When a combat robot backs into a wall or lands on its tail, something cheap should be scarred instead of the block behind it. That block shows a rear face 31 mm long and 12 mm high, with two M5 threads on its centreline, 18 mm apart and 9 mm either side of the middle. The screws are 10 mm long, with flanged heads 11.8 mm across and 2.75 mm high. Knocks reach 2 kN. The tyres reach 11.5 mm behind the block's face and should stay the rearmost point. The team needs six a year and swaps them in the pit.

A flat plate with two holes is enough, laser-cut from 2 mm 6061 sheet, tumbled and anodised. It covers the block's whole 31 × 12 mm face, so no edge of the block is left bare, and its corners are rounded to 1 mm.

The screw heads stand 2.75 mm proud of the plate, so anything flat that gets past the tyres meets them before the plate. If one head takes the whole 2 kN, its flange presses on π/4 × (11.8² − 5.5²) = 86 mm² of plate with 2,000 / 86 = 23 MPa. That is about a tenth of the 240 MPa at which 6061-T6 yields, and the block is of the same alloy, so neither plate nor block is dented under the head. At 2 mm thick it leaves 8 mm of each screw in the thread, 1.6 times the diameter. Plate and heads together stand out 4.75 mm, well inside the tyres' 11.5 mm.

The 5.5 mm holes give the M5 screws room, so a new pad goes on without fitting.

The model, in CadQuery:

```python
"""Tail pad."""

import cadquery as cq

CLEARANCE = {3: 3.4, 4: 4.5, 5: 5.5, 6: 6.6, 8: 9}
PAD_T = 2
NUT_BAR, NUT_BAR_LENGTH = 12, 31
NUT_BAR_PITCH = 18
length = NUT_BAR_LENGTH
width = NUT_BAR
size = 5
places = (-NUT_BAR_PITCH / 2, NUT_BAR_PITCH / 2)

result = (
    cq.Workplane("XY")
    .box(length, width, PAD_T, centered=(True, True, False))
    .edges("|Z")
    .fillet(1)
    .faces(">Z")
    .workplane(origin=(0, 0, PAD_T))
    .pushPoints([(x, 0) for x in places])
    .hole(CLEARANCE[size])
)
```
